Design the surround through which eight drive trays slide into a server. Datum: x from the server's middle, y back from its front face, z up from its underside, in mm.

1. The trays stand at 17 pitch, each 16.4 wide, z 5.3 to 80.2. Each has a front rim up to z 85 that must meet a stop at y 0.
2. To free a drive, a lever's nose pushes back on the sill at z 2 to 3.5, with up to 230 N.
3. A 1.5 steel frame (open over x ±68.5, z 3.7 to 80.5), the chassis floor (z 0 to 1) and the bays' floor (z 4 to 5) begin at y 1.
4. M3 threads wait at x ±81, z 42.75, reached through that frame.
5. A label card 1 thick slides out at x 70.9, z 5.2 to 21.
6. Air grilles begin at x ±74.3 and can be notched.
7. Black, earthed, flush. 3,000 a year.

With only 0.6 mm between trays there is no room for bars, so one window of 137 x 75.5 mm serves all eight. It leaves 0.3 mm above and below them.

I use 1 mm mild steel, punched flat and coated black. The sill is a strip only 5 mm high. Spanning the window alone it would fold: 230 x 137 / 8 = 3,940 N·mm on a section modulus of 0.83 mm³. But the edges of the chassis floor and the bays' floor stand directly behind it, below and above the nose, so the strip spans only the 3 mm between them, most of which the steel frame backs too.

The top strip, from z 80.5 to 86.5, is the stop for the trays' rims. Tabs at mid-height reach out to the threads at x ±81, because the 5.5 mm side strips are too narrow for a countersunk M3 head. The countersinks stay bare for the earth. A slot of 1.6 x 16.2 mm lets the label card through.

The model, in OpenSCAD:

```openscad
// Bay frame.

$fn = 96;

T = 1.0;
CLEAR_D = 3.3;                  // for low flat-head M3 screws
SINK_D = 5.7;
SINK_CONE = 120;
HEIGHT = 86.5;
MID = 42.75;                    // middle height of the trays and of both screws
BAY_HALF = 74;
BAY_SCREW = [81, MID];
TAG_X = 70.9;
TAG_Z = [5.2, 21];
BAY_W = 68.5;
BAY_Z = [5, 80.5];
SIDES = [1, -1];
eps = 0.01;

module outline() {
    difference() {
        union() {
            translate([-BAY_HALF, 0])
                square([2 * BAY_HALF, HEIGHT]);
            translate([0, MID])
                square([2 * (BAY_SCREW[0] + 6), 14], center = true);
        }
        translate([-BAY_W, BAY_Z[0]])
            square([2 * BAY_W, BAY_Z[1] - BAY_Z[0]]);
        translate([TAG_X, (TAG_Z[0] + TAG_Z[1]) / 2])
            square([1.6, TAG_Z[1] - TAG_Z[0] + 0.4], center = true);
    }
}

// Countersunk screw hole, going down from z = 0.
module screw_hole() {
    slope = tan(SINK_CONE / 2);
    depth = SINK_D / 2 / slope;

    translate([0, 0, -T - eps])
        cylinder(d = CLEAR_D, h = T + 2 * eps);
    translate([0, 0, -depth])
        cylinder(r1 = 0, r2 = SINK_D / 2 + eps * slope, h = depth + eps);
}

module frame() {
    rotate([90, 0, 0])
        difference() {
            translate([0, 0, -T])
                linear_extrude(T)
                    outline();
            for (s = SIDES)
                translate([s * BAY_SCREW[0], BAY_SCREW[1], 0])
                    screw_hole();
        }
}

frame();
```
